A satellite survey antenna stands on an upright aluminium tube, 31.75 mm outside and 25.4 inside, with its seat 324 mm above the vehicle's deck. The antenna itself is 66 mm high. I need the foot that joins tube and deck.

The deck is 1.9 mm aluminium sheet with a backing plate below. Three M5 screws come up through them on a 72 mm circle and stand 5.3 mm out of the deck. In the middle a rubber grommet for the antenna's 5 mm cable has a lip 31.5 mm across and 2 mm high; the cable runs up inside the tube.

Neighbouring panels leave a radius of 51 mm around the centre. Allow for someone pulling the antenna with 100 N. Rain runs over the deck. We make 40 a year, and the tube may be bonded in.

A round foot suits a round tube, and at 40 a year it is turned from 6061-T6 bar in two chuckings.

The flange is 100 mm across, nearly all the room there is, because width keeps the screws lightly loaded. A 100 N pull at the antenna's top, 390 mm up, gives 39 N m at the deck, about 355 N on the worst screw. The M5 threads are blind and 8 mm deep from below, so no rain comes in through the flange's top. But under a bare flange rain creeps to the deck's screw holes and the grommet, so the foot is bedded on an unbroken 3 mm bead of neutral-cure silicone, laid on an 86 mm circle outside the screws before they are tightened. They squeeze it thin until the flange sits on the deck. Whoever takes the foot off has to cut the bead, and lays a new one.

The socket is 31.95 mm wide and 40 mm deep. That leaves 0.1 mm a side for adhesive and holds the tube upright over more than its own diameter. The 42 mm boss round it sees 100 x 364 / 4,840 = 7.5 MPa at the socket's foot.

Below the socket a 20 mm bore passes the cable and leaves a shoulder for the tube to stand on. A recess of 33 x 3 mm underneath clears the grommet's lip, so the flange sits flat on the deck.

The model, in CadQuery:

```python
"""GNSS post foot."""

import cadquery as cq

PITCH = {5: 0.8}
POST_D = 31.75

# (diameter, z)
profile = [(20, 3), (33, 3), (33, 0), (100, 0), (100, 12), (97, 14), (48, 14), (42, 17), (42, 62), (38, 66), (POST_D + 1.2, 66), (POST_D + 0.2, 65.5), (POST_D + 0.2, 26), (20, 26)]

# bedded on a ring of silicone outside the screws
foot = (
    cq.Workplane("XZ")
    .polyline([(d / 2, z) for d, z in profile])
    .close()
    .revolve(360, (0, 0, 0), (0, 1, 0))
)

# Blind threads, with the tap drill 4 pitches deeper
screws = cq.Workplane("XY").polarArray(72 / 2, 90, 360, 3)
threads = screws.circle(5 / 2).extrude(8)
drills = screws.circle(4.2 / 2).extrude(8 + 4 * PITCH[5])
foot = foot.cut(threads).cut(drills)

result = foot
```
